A rotor boom hangs under a drone's wing on two thumb screws, 106 mm apart. At each screw a part must join the screw to the boom's two carbon tubes. There are four in an aircraft, so 1,200 a year, and one design should serve all four places.

Datum: midway between the tubes, on their axes; x across, y along the boom, z up, in mm. The tubes are 12 in diameter at x ±19 and run on past this part. The boom's outer shell is 0.7 thick with its top at z 12, and rests on this part with 0.15 of glue. The thumb screw is M4, on the z axis, and enters a steel insert with an M6 outer thread, 7 long. A guide pin of 4 diameter stands 9 nearer the boom's middle; only some places have the pin fitted.

One rotor at full thrust, 33 N at 389 from the boom's middle, presses the nearer of the two places against the wing with 140 N and pulls the farther screw with 107 N. The crew rigs the boom every day, often in the wet.

Tubes, bridge and screw boss all keep the same profile along the boom, so the part can be a slice of an extrusion. At 1,200 a year that leaves only a saw cut and two holes. Aluminium 6061-T6 holds the M6 thread.

The profile has a ring round each tube, 1.2 mm thick and bored 12.2 mm for glue. A 3 mm bridge joins the rings, with its top at z 11.15 to meet the shell. In the middle a rib makes it 7 mm deep, the full length of the insert.

The slice is 28 mm long, which fits both holes. The weakest place is beside the rib: 70 N x 14.5 mm over 42 mm³ gives 24 MPa, about a tenth of yield.

The pin's hole is reamed 0.02 mm under size, so a pin presses in where one is wanted. Turned end for end, the same part suits both screws. It is anodised, because bare aluminium against carbon corrodes in the wet.

The model, in CadQuery:

```python
"""Boom hardpoint."""

import cadquery as cq

BOOM_WALL = 0.7
BOND = 0.15
GUIDE_D = 4
GUIDE_OFFSET = 9
BOOM_H = 24
BOOM_TUBE_X = 19
BOOM_TUBE_D = 12
HARDPOINT_LONG = 28
MOUNT_BAR = 3
MOUNT_RIB = 7
BOLT_INSERT_D = 6
MOUNT_TOP = BOOM_H / 2 - BOOM_WALL - BOND


def bridge(length):
    """A slice of the extrusion that spans both boom tubes."""
    ring = BOOM_TUBE_D / 2 + 1.3
    tubes = cq.Workplane("XZ").pushPoints([(BOOM_TUBE_X, 0), (-BOOM_TUBE_X, 0)])
    bar = (
        cq.Workplane("XZ")
        .polyline([
            (-BOOM_TUBE_X - 5, 5),
            (-BOOM_TUBE_X, 2),
            (-13, MOUNT_TOP - MOUNT_BAR),
            (13, MOUNT_TOP - MOUNT_BAR),
            (BOOM_TUBE_X, 2),
            (BOOM_TUBE_X + 5, 5),
            (17, MOUNT_TOP),
            (-17, MOUNT_TOP),
        ])
        .close()
        .extrude(length / 2, both=True)
    )
    rib = (
        cq.Workplane("XZ")
        .center(0, MOUNT_TOP - MOUNT_RIB / 2)
        .rect(9, MOUNT_RIB)
        .extrude(length / 2, both=True)
        .faces("<Z")
        .edges("|Y")
        .fillet(1)
    )
    return (
        bar.union(rib)
        .union(tubes.circle(ring).extrude(length / 2, both=True))
        .cut(tubes.circle(BOOM_TUBE_D / 2 + 0.1).extrude(length / 2, both=True))
    )


DOWEL_PRESS = 0.02

bolt_hole = cq.Workplane("XY").circle(BOLT_INSERT_D / 2).extrude(20)  # tapped M6
guide_hole = (
    cq.Workplane("XY")
    .center(0, -GUIDE_OFFSET)
    .circle((GUIDE_D - DOWEL_PRESS) / 2)
    .extrude(20)
)

hardpoint_block = bridge(HARDPOINT_LONG).cut(bolt_hole).cut(guide_hole)

result = hardpoint_block
```
